Background: a tube rack on a robot's rear deck needs its left lower edge, which also closes half of the rack's tail.

- Datum: where the rail meets the leg of a 32 mm arch at the front. That leg leans 31° inward from upright, and 3.6° aft.
- The rack's plane starts 139 mm aft and 10 mm up, then falls 6.8° toward the rear.
- The side runs 795 mm down this slope to the tail's centre line. There the rail turns inward and meets its right-hand partner 305.5 mm from the side, on the robot's middle plane.
- A post supports it 280 mm down the slope.
- Load: if the robot rolls, a quarter of its weight, 1.8 kN, at any point ahead of the post.
- Heat and water.
- 12 a year.

Side and tail could be two tubes with a mitred corner, but that puts a weld at the corner most likely to strike a wall. One bent tube avoids it, and the joint with the partner moves to the middle of the tail.

The section is mild steel tube, 32 × 2 mm. Its longest stretch ahead of the post is 420 mm. A roll-over load of 1.8 kN in the middle gives 1800 × 420/4/1331 = 142 MPa, below the 235 MPa yield.

There are two bends. A slight one, of 64 mm radius, takes the tube from the arch's joint into the sloping plane. The other turns it 90° inward with a radius of 110 mm, a smooth corner that slides past obstacles. The front end is notched at the leg's angle to 32.2 mm, to fit round it for welding; the tail end is square for a butt weld.

The part in FreeCAD (millimetres):

```python
"""Left lower rail.

x runs to the robot's rear, y to its right, z up from the floor; the joint with the arch's leg lies at (10.8, -305.5, 1074.7).
"""

import math
import FreeCAD as App
import Part
from FreeCAD import Vector

LEFT = -1
DECK_SLOPE = 6.8
TUBE_D, TUBE_WALL, TUBE_R, NOTCH_PLAY, HORN = 32, 2, 64, 0.2, 6
KNEE, APEX, RAIL_UP_LEG = Vector(8, 332, 1030), Vector(26, 160, 1320), 52
RACK_START = (150, 1085)
RACK_L = 795
RACK_R = 110


def point(frame, *at):
    return frame.multVec(Vector(*at))


def flip(p, side=LEFT):
    return Vector(p.x, side * p.y, p.z)


def along(a, b, distance):
    return a + (b - a).normalize() * distance


RACK = App.Placement(Vector(RACK_START[0], 0, RACK_START[1]), App.Rotation(Vector(0, 1, 0), DECK_SLOPE))
JUNCTION = along(KNEE, APEX, RAIL_UP_LEG)
RACK_Y = JUNCTION.y
RACK_KINK = point(RACK, 0, RACK_Y, 0)
LEG_WAY = APEX - KNEE


def tube_path(points, radii):
    """Straights and bends of a centre line: (start, end) or (start, middle, end)."""
    runs = []
    here = points[0]
    for a, p, b, r in zip(points, points[1:], points[2:], radii):
        u, v = (a - p).normalize(), (b - p).normalize()
        half = u.getAngle(v) / 2
        start, end = p + u * (r / math.tan(half)), p + v * (r / math.tan(half))
        middle = p + (u + v).normalize() * (r / math.sin(half) - r)
        runs += [(here, start), (start, middle, end)]
        here = end
    return runs + [(here, points[-1])]


def swept(runs, d):
    path = Part.Wire([(Part.LineSegment(*run) if len(run) == 2 else Part.Arc(*run)).toShape() for run in runs])
    section = Part.Wire([Part.Circle(runs[0][0], runs[0][1] - runs[0][0], d / 2).toShape()])
    return path.makePipeShell([section], True, False)


NOTCH_HALF = 52


def make_left_lower_rail():
    points = [flip(p) for p in (JUNCTION, RACK_KINK, point(RACK, RACK_L, RACK_Y, 0), point(RACK, RACK_L, 0, 0))]
    at, way = points[0], flip(LEG_WAY).normalize()
    points[0] = along(points[0], points[1], HORN)
    runs = tube_path(points, [TUBE_R, RACK_R])
    tube = swept(runs, TUBE_D).cut(swept(runs, TUBE_D - 2 * TUBE_WALL))
    notch = Part.makeCylinder((TUBE_D + NOTCH_PLAY) / 2, 2 * NOTCH_HALF, at - way * NOTCH_HALF, way)
    return tube.cut(notch)


result = make_left_lower_rail()
Part.show(result)
```
